A robot's plastic top cover needs support above the electronics deck at its front. Please design the support; three per robot, 1,500 a year.

The deck is 4 mm steel with its top 174 mm above the floor. The cover is 4 mm plastic with its underside at 272 mm. From the robot's middle, the supports stand at x = 430, y = ±106, and at x = 306, y = -62. The deck has a 4.5 mm hole at each place. The cover has countersunk 4.5 mm holes over the first two and only rests on the third.

Allow 300 N from a fitter's hand. The cover comes off at every service, while the supports stay on the deck. Keep within 10 mm of each axis, as boards and cables are near.

The gap between deck and cover is 98 mm, and that is the post's length. It is sawn from aluminium hexagon bar, 10 mm across flats. The flats let a spanner hold the post while its screw is tightened from under the deck, and the hexagon needs no turning.

Both ends have an M4 thread 10 mm deep. The lower one fixes the post to the deck, and the upper one takes the cover's screw. Metal threads stand the repeated removal. The third post has the same upper thread and leaves it empty, so one piece serves all three places.

300 N on the section round the thread gives about 4 MPa. The size comes from the wall round an M4 thread, 3 mm at the flats, and the corners stay within 6 mm of the axis.

The model, in FreeCAD:

```python
"""Cover post. The origin is on its axis, on the deck's top face, and Z points up."""

import math

import FreeCAD as App
import Part
from FreeCAD import Vector

PITCH = {3: 0.5, 4: 0.7, 5: 0.8, 6: 1, 8: 1.25, 10: 1.5, 12: 1.75, 16: 2}
TAP_DRILL = {3: 2.5, 4: 3.3, 5: 4.2, 6: 5, 8: 6.8, 10: 8.5, 12: 10.2, 16: 14}
RIM_Z = 276
COVER_T = 4
COVER_Z = RIM_Z - COVER_T
COVER_POST = 10
DECK_Z = 170
DECK_T = 4
DECK_TOP = DECK_Z + DECK_T


def blind(d, depth, drill, deeper=0):
    """A blind hole down from z = 0, and the drill that went before it, with its point."""
    bottom = -depth - deeper
    point = 0.3 * drill
    hole = Part.makeCylinder(d / 2, depth, Vector(0, 0, -depth))
    shank = Part.makeCylinder(drill / 2, depth + deeper, Vector(0, 0, bottom))
    tip = Part.makeCone(0, drill / 2, point, Vector(0, 0, bottom - point))
    return hole.multiFuse([shank, tip]).removeSplitter()


def tapped(d, depth):
    return blind(d, depth, TAP_DRILL[d], 3 * PITCH[d])


def make_cover_post():
    height = COVER_Z - DECK_TOP
    corner_r = COVER_POST / 2 / math.cos(math.radians(30))
    corners = [
        Vector(corner_r * math.cos(math.radians(60 * i)), corner_r * math.sin(math.radians(60 * i)), 0)
        for i in range(6)
    ]
    post = Part.Face(Part.makePolygon(corners + corners[:1])).extrude(Vector(0, 0, height))
    hole = tapped(4, 10)
    post = post.cut(hole.rotated(Vector(0, 0, 0), Vector(1, 0, 0), 180))
    return post.cut(hole.translated(Vector(0, 0, height)))


result = make_cover_post()
Part.show(result)
```
